- Upright panel between the two frame plates of a quadcopter, one near the nose and one near the tail. It stops the plates from sliding over each other when the frame twists.
- The plates are 1.5 mm thick and 30 mm apart, face to face.
- Slots in both are 10.25 × 1.25 mm. From the panel's middle they lie at ±27 and ±62 mm in the lower plate, and at ±40 and ±62 mm in the upper.
- At one end, an arm root begins 78 mm from the panel's middle.
- Nothing may stand proud of the plates' outer faces.
- Load: full thrust on one diagonal pair of rotors twists the frame with 47 N × 0.318 m = 15 N m. If this panel carried that alone, over the 31.5 mm between the plates' middles, it would see 475 N of lengthwise shear, reversing in flight.
- Every gram counts; it works outdoors. 200 a year.

Shear in a flat panel needs little material, so this is 1 mm 7075 sheet, laser-cut and anodised. It is 144 mm long, which brings its ends beside the arm roots, where the twist enters the frame.

Four tabs on each long edge enter the plates and are bonded there. They are 10 mm long and project 1.4 mm, so they end 0.1 mm below the plates' outer faces. The tabs also hold the panel in place while the adhesive cures.

Four 16 mm holes on the middle line take out nearly a fifth of the panel's area. On that line 80 mm² of metal remains, so 475 N gives a mean shear of 6 MPa. The four tabs on an edge have less, 40 mm² at their roots, and see 12 MPa. Strength is therefore no concern. The holes cost more in stiffness than in mass: roughly a third of the panel's stiffness in shear. There is plenty to spare, though. Even with half of it gone, 475 N would shear the panel by only 475 × 30 / (0.5 × 26,900 × 144 × 1) = 0.007 mm from edge to edge, so the holes stay.

The part in CadQuery (millimetres):

```python
"""End web, drawn lying flat: x runs from its middle, and y = 0 is the lower plate's inner face."""

import cadquery as cq

SHEET = 1.5
PLATE_GAP = 30
WEB_T = 1
WEB_HOLE_D = 16
TAB_L = 10
TAB_SINK = 0.1
WEBS = {  # distance from the centre, half length, and places along it of holes, lower tabs and upper tabs
    "inner": (55, 106, (-88, -66, -22, 0, 22, 66, 88), (-92, -26, 12, 30, 92), (-92, -54, 12, 54, 92)),
    "outer": (81.5, 67, (-50, -28, 44), (-58, -26, 12, 38, 58), (-58, 12, 38, 58)),
    "end": (106.5, 72, (-40, -14, 14, 40), (-62, -27, 27, 62), (-62, -40, 40, 62))}
name = "end"

_, half, holes, lower, upper = WEBS[name]
web = (
    cq.Workplane("XY")
    .box(2 * half, PLATE_GAP, WEB_T, centered=(True, False, False))
    .pushPoints([(x, 0) for x in lower] + [(x, PLATE_GAP) for x in upper])
    .rect(TAB_L, 2 * (SHEET - TAB_SINK))
    .extrude(WEB_T)
    .pushPoints([(x, PLATE_GAP / 2) for x in holes])
    .circle(WEB_HOLE_D / 2)
    .cutThruAll()
)

result = web
```
